The front shell of a treadmill's console faces the user; the console also turns over to serve as a desk. Datum: the pivot bar's axis, with y up the face and z toward the user.

- Pivot bar: 19 mm in diameter, leaving the shell at both sides. The arm covers are 706 mm apart.
- Frame: two ribs at x = ±185, front faces at z = -9.5, with screws from behind at y = 50, 170 and 280. The desk load goes from the back shell into these ribs.
- Back shell: meets this one at z = -23.
- Carries a 272 x 150 mm display, a 280 x 110 mm adhesive keypad, a 100 x 84 mm circuit board (holes 90 x 74 mm apart), and a 40 mm fan with its air outlet near the bottom.
- Grille: over the fan, standing 40 mm out from the front face, held by four 4.2 mm screws from behind at x = ±136, y = -36 and x = ±312, y = -24.
- A place on each side of the display for a phone.
- Below the bar, nothing may reach beyond a radius of 88 mm.
- 10,000 a year.

One moulding can locate the frame, display, keys, board and fan together, so I make the shell in ABS by injection, with a 3 mm wall; sloping sides come out thinner, at 2.4 mm on the inner sides of the phone pockets and 2.7 mm round the display. It is 692 mm wide, which leaves 7 mm to each arm cover.

Six cored bosses reach back to z = -9.5 and sit on the ribs. The screws from behind clamp back shell, rib and front shell together, and the desk load stays in the steel. Four smaller bosses carry the board behind the keys.

The display lies in a recess 12 mm deep with sloping sides. Its floor leaves a millimetre or two round the module, so it places itself on its tape. The keypad gets a 1.5 mm recess that protects its edges at the sides and the bottom; at the top it opens into the display's recess. Beside the display are two pockets about 32 mm deep and long enough for a phone, whose floors stop short of the back shell.

The openings for the pivot bar are notches that run out at the seam. The console can therefore be laid over the finished frame, and the mould opens without slides.

The model, in FreeCAD:

```python
"""Console."""

import FreeCAD as App
import Part
from FreeCAD import Vector
from math import cos, copysign, radians, tan

Z = Vector(0, 0, 1)
SIDES = (-1, 1)
BAR = dict(type="round", d=19.05)  # bright drawn, h9
WALL = 3
PILOT = 3.4
CLEAR = 4.5
BOSS = 8.4
CONSOLE_PLAN = [(-346, -56, 14), (0, -84, 2600), (346, -56, 14), (342, 316, 40), (0, 340, 3400), (-342, 316, 40)]
CONSOLE_SEAM = -23
CONSOLE_FACE = 16
BEZEL_FACE = 21
SCREEN_X, SCREEN_LOW, SCREEN_TOP, SCREEN_FLOOR, KEYS_LOW = 144, 150, 314, 9, 40
RIB_X = 185
RIB_SCREWS = (50, 170, 280)
GRILLE_SCREWS = [(s * 136, -36) for s in SIDES] + [(s * 312, -24) for s in SIDES]
BOARD_Y = 95
BOARD_Z = 6
BOARD_HOLES = (90, 74)
FAN_Y, FAN_HOLES = -41, 32  # 40 mm fan


def rect(x0, x1, y0, y1, r=0):
    return [(x0, y0, r), (x1, y0, r), (x1, y1, r), (x0, y1, r)]


def centred(wide, long, r=0, x=0, y=0):
    return rect(x - wide / 2, x + wide / 2, y - long / 2, y + long / 2, r)


def outline(corners, z, inset=0):
    """A wire at height z through convex corners (x, y, radius), counter-clockwise, drawn in by inset."""
    points, runs = [Vector(c[0], c[1], z) for c in corners], []
    for k, point in enumerate(points):
        a = (point - points[k - 1]).normalize()
        b = (points[(k + 1) % len(points)] - point).normalize()
        turn, inward = a.getAngle(b), Z.cross(a + b).normalize()
        point = point + inward * (inset / cos(turn / 2))
        r = max(corners[k][2] - inset, 0.5) if any(corners[k][2:]) else 0
        reach, rise = r * tan(turn / 2), r / cos(turn / 2) - r
        runs.append((point - a * reach, point + inward * rise, point + b * reach) if r else (point,))
    edges = []
    for run, following in zip(runs, runs[1:] + runs[:1]):
        if len(run) > 1:
            edges.append(Part.Arc(*run).toShape())
        edges.append(Part.LineSegment(run[-1], following[0]).toShape())
    return Part.Wire(edges)


def stack(levels, inset=0):
    """A ruled solid through levels (z, corners)."""
    return Part.makeLoft([outline(corners, z, inset) for z, corners in levels], True, True)


def slab(corners, z0, z1, draft=1, edge=0, inset=0):
    """A solid from z0 that narrows by draft toward z1, where its edge is rounded if that is the top.
    With inset it is the room inside a shell of that wall, and runs past the rim."""
    way = copysign(1, z1 - z0)
    heights = (z0 - way * abs(inset), z1 - way * inset)
    wires = [outline(corners, z, inset + (z - z0) * way * tan(radians(draft))) for z in heights]
    solid = Part.makeLoft(wires, True, True)
    if edge > inset and edge:
        top = max(solid.Faces, key=lambda face: face.CenterOfMass.z)
        solid = solid.makeFillet(edge - inset, top.Edges)
    return solid


def peg(x, y, root, tip, d):
    """A drafted boss or screw well, d across at its tip."""
    length = abs(tip - root)
    return Part.makeCone(d / 2 + length * tan(radians(1)), d / 2, length, Vector(x, y, root), Z * (tip - root))


def boss(x, y, root, tip, d=BOSS, pilot=PILOT):
    """A screw boss, cored down to the wall that it stands on."""
    length = abs(tip - root)
    core = Part.makeCone(
        pilot / 2, pilot / 2 - length * tan(radians(0.5)), length, Vector(x, y, tip), Z * (root - tip)
    )
    return peg(x, y, root, tip, d).cut(core)


def holes(points, d):
    """Cutters for holes right through at these points."""
    return [Part.makeCylinder(d / 2, 400, Vector(x, y, -200)) for x, y in points]


def keypad_plan(gap):
    x = SCREEN_X - 3 - max(gap, 0)
    return [(2 - x, KEYS_LOW + 6 + gap, 24), (0, KEYS_LOW - 4 + gap, 700), (x - 2, KEYS_LOW + 6 + gap, 24), (x, SCREEN_LOW - gap), (-x, SCREEN_LOW - gap)]


def console_body(inset=0):
    bezel = [(-172, 2, 35), (0, -12, 700), (172, 2, 35), (172, 320, 5), (0, 326, 3400), (-172, 320, 5)]
    pocket = stack(
        [
            (CONSOLE_FACE + 5, [(204, 16, 5), (331, 16, 8), (328, 305, 26), (212, 312, 5)]),
            (-16, [(232, 19, 5), (327, 19, 8), (324, 297, 24), (238, 302, 5)]),
        ],
        -inset,
    )
    screen = slab(rect(-SCREEN_X, SCREEN_X, SCREEN_LOW, SCREEN_TOP, 8), BEZEL_FACE + 0.5, SCREEN_FLOOR, 25, inset=-inset)
    if inset:
        floor = min(pocket.Faces, key=lambda face: face.CenterOfMass.z)
        pocket = pocket.fuse(floor.extrude(Z * -inset))
    return (
        slab(CONSOLE_PLAN, CONSOLE_SEAM, CONSOLE_FACE, 2, 5, inset)
        .fuse(slab(bezel, CONSOLE_FACE - 1, BEZEL_FACE, 10, inset=inset))
        .cut(pocket)
        .cut(pocket.mirror(Vector(0, 0, 0), Vector(1, 0, 0)))
        .cut(screen)
        .cut(slab(keypad_plan(-3), BEZEL_FACE + 0.5, BEZEL_FACE - 1.5, 10, inset=-inset))
    )


RIB_HOLES = [(s * RIB_X, y) for s in SIDES for y in RIB_SCREWS]
BOARD_SCREWS = [(s * BOARD_HOLES[0] / 2, BOARD_Y + k * BOARD_HOLES[1] / 2) for s in SIDES for k in SIDES]
FAN_SCREWS = [(s * FAN_HOLES / 2, FAN_Y + s * FAN_HOLES / 2) for s in SIDES]

under = CONSOLE_FACE - WALL
shell = console_body().cut(console_body(WALL))
for s in SIDES:
    shell = shell.cut(slab(centred(24, 23, 0, s * 344), CONSOLE_SEAM - 1, 11))

for x, y in RIB_HOLES:
    shell = shell.fuse(boss(x, y, under + 1, -BAR["d"] / 2))
for x, y in BOARD_SCREWS:
    shell = shell.fuse(boss(x, y, BEZEL_FACE - WALL, BOARD_Z, 6, 2.3))
for x, y in FAN_SCREWS:
    shell = shell.fuse(peg(x, y, under + 1, under - 5, 6))

shell = (
    shell.cut(holes(FAN_SCREWS, 2.3))
    .cut(holes(GRILLE_SCREWS, CLEAR))
    .cut(holes([(0, FAN_Y)], 36))
    .cut(holes([(70, BOARD_Y), (0, SCREEN_LOW + 40)], 16))  # for the leads of key panel and display
)

# the bezel's seams
for s in SIDES:
    shell = shell.cut(slab(rect(s * 158 - 16, s * 158 + 16, 65, 66.6), BEZEL_FACE + 0.2, BEZEL_FACE - 0.7, 10))

# grooves that carry the lines of the bezel's sides on over the top end
inner = slab(CONSOLE_PLAN, CONSOLE_SEAM, CONSOLE_FACE, 2, 5, 0.7)
for s in SIDES:
    shell = shell.cut(slab(centred(2.4, 30, 0, s * 174, 333), CONSOLE_FACE + 1, CONSOLE_SEAM - 1, 0.8).cut(inner))

result = shell.removeSplitter()
Part.show(result)
```
